Four of these make up the rim of a robot wheel, 95 mm in radius over its rollers, and swing out as hooked legs. Datum: the axle, with this piece's pivot at (0, 65).

- Pivot and link pin: 4 mm shoulder screws, at (0, 65) and (-30, 65). It turns 60° clockwise; the tip must then reach about 150 from the axle.
- Hub plates and the link's fork lie at 15 to 23 on each side of the middle plane, with 4.5 mm radius ends round the pins.
- Four rollers, 19 across and 41 long, on 3 x 50 pins: centres at radius 85.5, at 90°, 112.5°, 135° and 157.5°, axes at 45° to the axle, wound like a right-hand thread. They spin freely and pick up grit.
- Closed, neighbours must not touch.
- Load: 27 N at a roller, 200 N at the link pin.

Sixteen a year.

Skewed pockets in a curved rim would be slow to mill, and sixteen a year pay for no mould, so the lobe is printed in PLA and its pivot holes drilled.

A lug 29.4 mm wide carries both pins between the plates. Outside it the rim is 46 mm wide, with its underside at y = 70, which clears the 4.5 mm plate and fork ends by 0.5 mm. The crown is at 92.5, so the rollers stand 2.5 mm proud.

Each pocket clears its roller by 0.8 mm, and three are 1.5 mm deeper for grit. The other lies over the link pin, where only about 1.7 mm of wall is left. Small pads at the pocket ends take the rollers' side thrust. The roller pins drop into open slots 3.2 mm wide, whose floors carry the load, and epoxy closes them.

The ends are cut at 45° between two rollers, so no roller is interrupted, and leave a 0.4 mm gap to the next lobe.

The part in build123d (millimetres):

```python
"""Lobe right-hand. A quarter of the rim, with its pivot at (0, PIVOT_R), its heel toward +x and its tip at -x. Its rollers wind right-handed."""

import math
from build123d import *

WHEEL_R = 95
RIM_W, PLATE_T = 46, 8
HUB_GAP = RIM_W - 2 * PLATE_T
PIVOT_R = 65
CRANK_R = 30
PLAY = 0.3  # between printed faces that run on each other
PIN_HOLE, EYE_R, LEAD_IN = 4.1, 4.5, 0.5
RIM_INNER_R, RIM_SIDE_R, RIM_CROWN_R, RIM_SHOULDER = 67.5, 84, 92.5, (90.2, 15)
SEAM = 0.4
RECESS_Y, RECESS_R = 70, 5
TIP_BEVEL = ((0, 73.5), (16, 65))
HEEL_X = 33.3  # the heel's sharp outer corner is cut off here
ROLLERS, ROLLER_SKEW = 4, 45  # on each lobe
ROLLER_PITCH = 90 / ROLLERS
ROLLER_R = 9.5
ROLLER_L = 19
ROLLER_AXIS_R = WHEEL_R - ROLLER_R
BARREL_R = 2 * ROLLER_AXIS_R + ROLLER_R  # at 45 degrees, a flank of this radius lies on the wheel's circle
CORE_PROUD = 0.2
SPACER_T = 2
ROLLER_PIN_L = 50
PIN_SEAT = 3.2  # each end of a pin is pushed into an open slot, whose floor and rigid walls take its load; epoxy fills the slot over it
POCKET_GAP, POCKET_EDGE, THRUST_W, THRUST_H = 0.8, 0.4, 7, 1.2
POCKET_DROPS = (1.5, 0, 1.5, 1.5)  # more room for grit under each roller, but for the one over the link's pin
THRUST_AT = SPACER_T / 2 + ROLLER_L + 2 * CORE_PROUD + PLAY


def polar(r, angle, centre=(0, 0)):
    return centre[0] + r * math.cos(math.radians(angle)), centre[1] + r * math.sin(math.radians(angle))


def turned(point, angle):
    return polar(math.hypot(*point), math.degrees(math.atan2(point[1], point[0])) + angle)


def roller_place(k, hand=1):
    """Roller k of a lobe: z along its pin, y away from the axle."""
    return Rot(0, 0, ROLLER_PITCH * k) * Pos(0, ROLLER_AXIS_R, 0) * Rot(0, -hand * ROLLER_SKEW, 0)


def barrel_radius(z):
    """Of a roller, so far from its middle."""
    return ROLLER_R - BARREL_R + math.sqrt(BARREL_R ** 2 - z ** 2)


def roller_pocket(drop):
    """Room for a roller, open outward, with a thrust pad for each end."""
    end, reach = THRUST_AT + THRUST_H, 2 * ROLLER_R
    with BuildSketch(Plane.XZ) as half:
        with BuildLine():
            flank = ThreePointArc(*[(barrel_radius(z) + POCKET_GAP, z) for z in (-end, 0, end)])
            Polyline(flank @ 1, (0, end), (0, -end), flank @ 0)
        make_face()
    floor = Pos(0, -drop) * half.sketch
    with BuildPart() as pocket:
        revolve(floor, Axis((0, -drop, 0), (0, 0, 1)), -180)
        extrude(floor + mirror(floor, Plane.YZ, mode=Mode.PRIVATE), amount=reach, dir=(0, 1, 0))
        with BuildSketch(Plane.XY.offset(THRUST_AT), Plane.XY.offset(-end)):
            SlotCenterPoint((0, reach / 2), (0, 0), THRUST_W)
        extrude(amount=THRUST_H, mode=Mode.SUBTRACT)
    return pocket.part


def pin_seat():
    """The slots for both ends of a roller's pin: round below, and open outward."""
    with BuildPart() as seat:
        with BuildSketch():
            SlotCenterPoint((0, ROLLER_R / 2), (0, 0), PIN_SEAT)
        extrude(amount=ROLLER_PIN_L / 2 + PLAY, both=True)
    return seat.part


def seam_wedge(angle, way):
    """What lies beyond the slanted seam at the heel (way 1) or the tip (way -1), between the seam's two square ends."""
    lap = math.degrees(SEAM / 2 / RIM_SIDE_R)
    with BuildPart() as wedge:
        with BuildSketch():
            Polygon((0, 0), *[polar(2 * WHEEL_R, 90 + angle + a) for a in sorted((way * (ROLLER_PITCH / 2 + lap), -way * ROLLER_PITCH))], align=None)
        extrude(amount=RIM_W, both=True)
        with Locations(Rot(0, 0, angle) * Rot(0, -ROLLER_SKEW, 0) * Pos(way * (WHEEL_R - SEAM / 2), 0, 0)):
            Box(2 * WHEEL_R, 4 * WHEEL_R, 4 * WHEEL_R, mode=Mode.INTERSECT)
    return wedge.part


def sharp_edges(part, faces):
    """The edges of these faces at which the part is a wedge of under 70 degrees."""
    def wedge(edge, face):
        other = next(f for f in part.faces() if not f.is_same(face) and any(e.is_same(edge) for e in f.edges()))
        return min(180 - face.normal_at(edge @ t).get_angle(other.normal_at(edge @ t)) for t in (0.1, 0.9))
    return [edge for face in faces for edge in face.edges() if wedge(edge, face) < 70]


lap, lug_top = math.degrees(SEAM / 2 / RIM_SIDE_R), RECESS_Y + 0.5
with BuildPart() as lug:
    with BuildSketch() as outline:
        Polygon((-CRANK_R - RECESS_R - 1, PIVOT_R - EYE_R), (EYE_R, PIVOT_R - EYE_R), (EYE_R, lug_top), (-CRANK_R - RECESS_R - 1, lug_top), align=None)
        fillet(outline.vertices().group_by(Axis.Y)[0].sort_by(Axis.X)[-1], EYE_R)
        with Locations((0, PIVOT_R), (-CRANK_R, PIVOT_R)):
            Circle(PIN_HOLE / 2, mode=Mode.SUBTRACT)
    extrude(amount=HUB_GAP / 2 - PLAY, both=True)
    free = lug.edges().filter_by(Axis.Z, reverse=True).filter_by(lambda e: e.center().Y < RECESS_Y and e.center().X > -CRANK_R - RECESS_R)
    chamfer(free, LEAD_IN)
with BuildPart() as lobe:
    with BuildSketch(Plane.XZ.rotated((0, 0, 90 - ROLLER_PITCH + lap))):
        with BuildLine():
            crown = ThreePointArc((RIM_SHOULDER[0], -RIM_SHOULDER[1]), (RIM_CROWN_R, 0), RIM_SHOULDER)
            TangentArc(crown @ 1, (RIM_SIDE_R, RIM_W / 2), tangent=crown % 1)
            TangentArc(crown @ 0, (RIM_SIDE_R, -RIM_W / 2), tangent=-(crown % 0))
            Polyline((RIM_SIDE_R, RIM_W / 2), (RIM_INNER_R, RIM_W / 2), (RIM_INNER_R, -RIM_W / 2), (RIM_SIDE_R, -RIM_W / 2))
        make_face()
    revolve(axis=Axis.Z, revolution_arc=90 + ROLLER_PITCH - 2 * lap)
    add(seam_wedge(-ROLLER_PITCH / 2, 1), mode=Mode.SUBTRACT)
    add(seam_wedge(90 - ROLLER_PITCH / 2, -1), mode=Mode.SUBTRACT)
    with BuildSketch():  # room for the plates' tips and the link's fork; the tip's bevel clears the next lobe's lug
        with Locations((-CRANK_R - RECESS_R, RECESS_Y)):
            RectangleRounded(WHEEL_R, WHEEL_R / 2, RECESS_R, align=(Align.MIN, Align.MAX))
        Polygon(*[turned(point, 90) for point in (TIP_BEVEL[0], (-1, TIP_BEVEL[0][1]), (-1, TIP_BEVEL[1][1]), TIP_BEVEL[1])], align=None)
        with Locations((HEEL_X, WHEEL_R)):
            Rectangle(WHEEL_R, WHEEL_R, align=(Align.MIN, Align.CENTER))
    extrude(amount=RIM_W, both=True, mode=Mode.SUBTRACT)
    add(lug.part)
    add([roller_place(k) * roller_pocket(drop) for k, drop in enumerate(POCKET_DROPS)], mode=Mode.SUBTRACT)
    chamfer(sharp_edges(lobe.part, lobe.faces().filter_by(GeomType.TORUS)), POCKET_EDGE)
    add([roller_place(k) * pin_seat() for k in range(ROLLERS)], mode=Mode.SUBTRACT)

result = lobe.part
```
